On the outside of a toy robot's left thigh, the end of the hip pin lies in an open 8.6 mm hole. A raised plate in a contrasting colour must hide it and decorate the thigh. The hip axis is the datum, with depths from the thigh's mid-plane. The thigh's skin is 12.5 mm out at the axis and slopes to about 22 mm out at 40 mm below. It offers a 3.1 mm hole 1.5 mm behind and 15 mm below the axis, and a post with a 2 mm pilot hole 4.5 mm ahead and 39.5 mm below. The plate goes on after the pin is secured and must come off for repair. It swings with the leg and sees only knocks and prying fingers. One is needed per robot, 60,000 a year.

Repair rules out bonding, so one 2.6 mm screw holds the plate and one 3 mm peg keeps it from turning. It is moulded in coloured ABS and needs no paint.

The outline is a long round-ended shape with ends of about 13 mm radius, 31 mm apart. Its upper end covers the hip hole, with about 1 mm to spare at the closest place.

The skin falls away at about 13°, so the plate's face is tilted by the same angle and stands evenly proud. Its underside follows the skin with a 0.1 mm gap.

Solid, it would sink at the surface. It is hollowed to 1.8 mm walls, with only the peg and a 7.6 mm tube for the screw left inside. The head sits in a 5.4 mm well on about 2.4 mm of plastic, which leaves over 5 mm of the 8 mm screw in the thigh. A shallow panel, 0.5 mm deep, marks the face and leaves 1.3 mm of wall behind it.

A solid peg would be about 3.2 mm thick where it meets that wall, and would leave a sink mark in the middle of the panel. So the peg is cored from its tip up to the roof of the hollow. The core is 1.7 mm across at the roof and widens by half a degree a side toward the tip, so that it draws. That leaves about 0.75 mm of plastic round it at the roof, less than 60% of the wall it stands on, and just under 0.6 mm at the tip.

The part in FreeCAD (millimetres):

```python
"""Left thigh plate.

X runs backward, Y up, and Z outward from the thigh's mid-plane, where its two halves meet. The hip axis is at X -2.5, Y 180.
"""

import math

import FreeCAD as App
import Part
from FreeCAD import Vector

draft = 0.8  # degrees, on posts and cores
line_depth = 0.5
skin_draft = 1.5
trim_gap = 0.1
peg_d = 3.0
peg_core_d = 1.7  # a solid peg would leave a sink mark in the panel
peg_depth = 4.0
far = 70.0  # beyond any shell
clear_d = 2.9
tube_d = 7.6
well_d = 5.4
# Y, the two ends in X, height, fullness
thigh_rows = ((122, -34, 12, 25, 4), (135, -32.5, 16, 23, 4), (147, -29.5, 19.5, 20.6, 4), (150.5, -28.3, 20.5, 20, 4),
              (153, -27.4, 21, 19.3, 4),
              (157, -25.8, 21.8, 18.3, 4), (168, -20.5, 23, 15.5, 4), (180, -14.5, 22, 12.5, 3.8), (187, -9.5, 17.5, 10.5, 3.5),
              (190.3, -4, 12, 7.5, 3),
              (191.3, 1, 7.5, 4, 2.6))
plate_screw = (-7.0, 140.5)
plate_peg = (-1.0, 165.0)
plate_ends, plate_r, plate_height, plate_slope, plate_z = ((3.0, 175.0), (-6.0, 145.5)), 13.0, 7.0, 13.0, 16.0
plate_panel_r = 8.0


def tan(degrees):
    return math.tan(math.radians(degrees))


def polar(r, degrees, centre=(0, 0)):
    return centre[0] + r * math.cos(math.radians(degrees)), centre[1] + r * math.sin(math.radians(degrees))


def post(at, d, z0, z1, angle=draft):
    """A post or core pin, d across at z0, that grows toward its root at z1."""
    height = abs(z1 - z0)
    return Part.makeCone(d / 2, d / 2 + height * tan(angle), height, Vector(at[0], at[1], z0), Vector(0, 0, 1 if z1 > z0 else -1))


def skin_at(form, at):
    """The height of a form's outer surface over a place on the seam."""
    line = Part.makeLine(Vector(at[0], at[1], 1), Vector(at[0], at[1], far))
    return max(v.Z for v in form.common(line).Vertexes)


def running(steps):
    """The distance run at the start and after each step."""
    run = [0]
    for step in steps:
        run.append(run[-1] + step)
    return run


def span(run, s):
    """The index of the step in which s lies."""
    return min(sum(1 for r in run if r <= s), len(run) - 1) - 1


def section(a, b, high, fullness, slope, lean=0.0):
    """Points on half a superellipse that stands on the chord from a to b; its flanks lean in by slope, for draft."""
    middle, half = ((a[0] + b[0]) / 2, (a[1] + b[1]) / 2), math.dist(a, b) / 2
    narrow, fine = min(slope * high, 0.6 * half), []
    for k in range(201):
        c = math.cos(k * math.pi / 200)
        rise = math.sin(k * math.pi / 200) ** (2 / fullness) if 0 < k < 200 else 0
        out = (1 - narrow * rise / half) * math.copysign(abs(c) ** (2 / fullness), c)
        fine.append((middle[0] + (b[0] - middle[0]) * out, middle[1] + (b[1] - middle[1]) * out + lean * high * rise, high * rise))
    run = running(math.dist(p, q) for p, q in zip(fine, fine[1:]))
    return [Vector(*between(fine, run, run[-1] * k / 32)) for k in range(33)]


def lofted(sections):
    """The solid under a smooth skin through sections."""
    surface = Part.BSplineSurface()
    surface.approximate(Points=sections, DegMin=3, DegMax=3, Continuity=2, Tolerance=0.03, ParamType="ChordLength")
    skin = surface.toShape()
    ends = [e for e in skin.Edges if e.BoundBox.ZMax > 1]
    rims = [e for e in skin.Edges if e.BoundBox.ZMax <= 1]
    chords = [Part.makeLine(e.Vertexes[0].Point, e.Vertexes[-1].Point) for e in ends]
    seam = Part.Face(Part.Wire([rims[0], chords[0], rims[1], chords[1]]))
    caps = [Part.Face(Part.Wire([e, c])) for e, c in zip(ends, chords)]
    shell = Part.makeShell([skin, seam, *caps])
    shell.sewShape()
    solid = Part.makeSolid(shell)
    solid.fix(1e-6, 1e-6, 1e-3)
    return solid


def between(rows, run, s):
    k = span(run, s)
    t = (s - run[k]) / (run[k + 1] - run[k])
    return tuple(u + (v - u) * t for u, v in zip(rows[k], rows[k + 1]))


def steps_of(rows):
    return [math.hypot(b[0] - a[0], max(abs(v - u) for u, v in zip(a[1:4], b[1:4]))) for a, b in zip(rows, rows[1:])]


def faired(rows, count):
    """Rows at even steps, on curves that pass through the given ones and never overshoot them."""
    steps = steps_of(rows)
    run = running(steps)
    rates = [[(v - u) / h for u, v in zip(a, b)] for a, b, h in zip(rows, rows[1:], steps)]
    slopes = [rates[0], *([2 * p * q / (p + q) if p * q > 0 else 0 for p, q in zip(a, b)] for a, b in zip(rates, rates[1:])), rates[-1]]
    out = []
    for i in range(count):
        s = i * run[-1] / (count - 1)
        k = span(run, s)
        t, h = (s - run[k]) / steps[k], steps[k]
        out.append(tuple((1 + 2 * t) * (1 - t) ** 2 * a + t * (1 - t) ** 2 * h * p + t * t * (3 - 2 * t) * b + t * t * (t - 1) * h * q
                         for a, b, p, q in zip(rows[k], rows[k + 1], slopes[k], slopes[k + 1])))
    return out


def offset_rows(rows, depth):
    """The rows of the surface that lies so deep under the given ones."""
    run = [r[0] for r in rows]
    first, last = run[0] + depth, run[-1] - depth
    ball = [(depth * math.sin(t), depth * math.cos(t)) for t in (math.pi * (k / 24 - 0.5) for k in range(25))]
    least, most = (min, max) if depth > 0 else (max, min)
    out = []
    for k in range(241):
        y = first + (last - first) * (1 - math.cos(math.pi * k / 240)) / 2
        near = [(between(rows, run, min(max(y + dy, run[0]), run[-1])), reach) for dy, reach in ball]
        out.append((y, most(r[1] + d for r, d in near), least(r[2] - d for r, d in near), least(r[3] - d for r, d in near), near[12][0][4]))
    return out


def body(rows, depth=0.0, sections=64):
    """The outer half of a smooth solid through rows. With depth: the solid that far under its skin."""
    fine = faired(rows, 240)
    fine = offset_rows(fine, depth) if depth else fine
    run = running(steps_of(fine))
    even = [between(fine, run, run[-1] * k / (sections - 1)) for k in range(sections)]
    even = [even[0], *(tuple((u + 2 * v + w) / 4 for u, v, w in zip(*even[k - 1:k + 2])) for k in range(1, sections - 1)), even[-1]]
    skin = []
    for k, (y, x0, x1, high, fullness) in enumerate(even):
        a, b = even[max(k - 1, 0)], even[min(k + 1, sections - 1)]
        steep = min(math.hypot(1, max(abs(b[1] - a[1]), abs(b[2] - a[2])) / (b[0] - a[0])), 4)
        share = k / (sections - 1)
        lean = tan(draft + 0.1) * (1 - 2 * share)
        skin.append(section((x0, y), (x1, y), high, fullness, tan(skin_draft) * steep, lean))
    return lofted(skin)


def plate_level(y):
    """The height of a sloping face, just under the thigh's skin, from which the plate's own heights are measured."""
    return plate_z + (160 - y) * tan(plate_slope)


def plate_loft(*steps):
    """A round-ended body on that face, through outlines of (height, radius)."""
    (x0, y0), (x1, y1) = plate_ends
    way = math.degrees(math.atan2(y0 - y1, x0 - x1))
    rings = []
    for lift, r in steps:
        points = [polar(r, way + turn + 90 * k, end) for end, turn in zip(plate_ends, (-90, 90)) for k in range(3)]
        points = [Vector(x, y, plate_level(y) + lift) for x, y in points]
        rings.append(Part.Wire([Part.Arc(*points[0:3]).toShape(), Part.makeLine(points[2], points[3]),
                                Part.Arc(*points[3:6]).toShape(), Part.makeLine(points[5], points[0])]))
    return Part.makeLoft(rings, True, True)


def plate_form(depth=0.0):
    return plate_loft((-9 - depth, plate_r + 0.6 - depth), (plate_height - 2.5 - depth / 2, plate_r - 0.5 - depth),
                      (plate_height - depth, plate_r - 3 - depth / 2))


plate_screw_z = plate_level(plate_screw[1]) + 4


def make_left_thigh_plate():
    skin = body(thigh_rows, -trim_gap)
    core = post(plate_peg, peg_core_d, plate_level(plate_peg[1]) + plate_height, 0, 0.5)  # in the plate it ends at the hollow's roof
    peg = post(plate_peg, peg_d, skin_at(body(thigh_rows), plate_peg) - peg_depth, far).cut(core)
    plate = plate_form()
    plate = plate.cut(plate_loft((plate_height - line_depth, plate_panel_r), (plate_height + 1, plate_panel_r + 1)))
    plate = plate.cut(plate_form(1.8).cut(post(plate_screw, tube_d, 20, far)).cut(peg))
    plate = plate.cut(skin.cut(peg))
    plate = plate.cut(post(plate_screw, well_d, plate_screw_z, far))
    plate = plate.cut(post(plate_screw, clear_d, 18, far))
    return plate.removeSplitter()


result = make_left_thigh_plate()
Part.show(result)
```
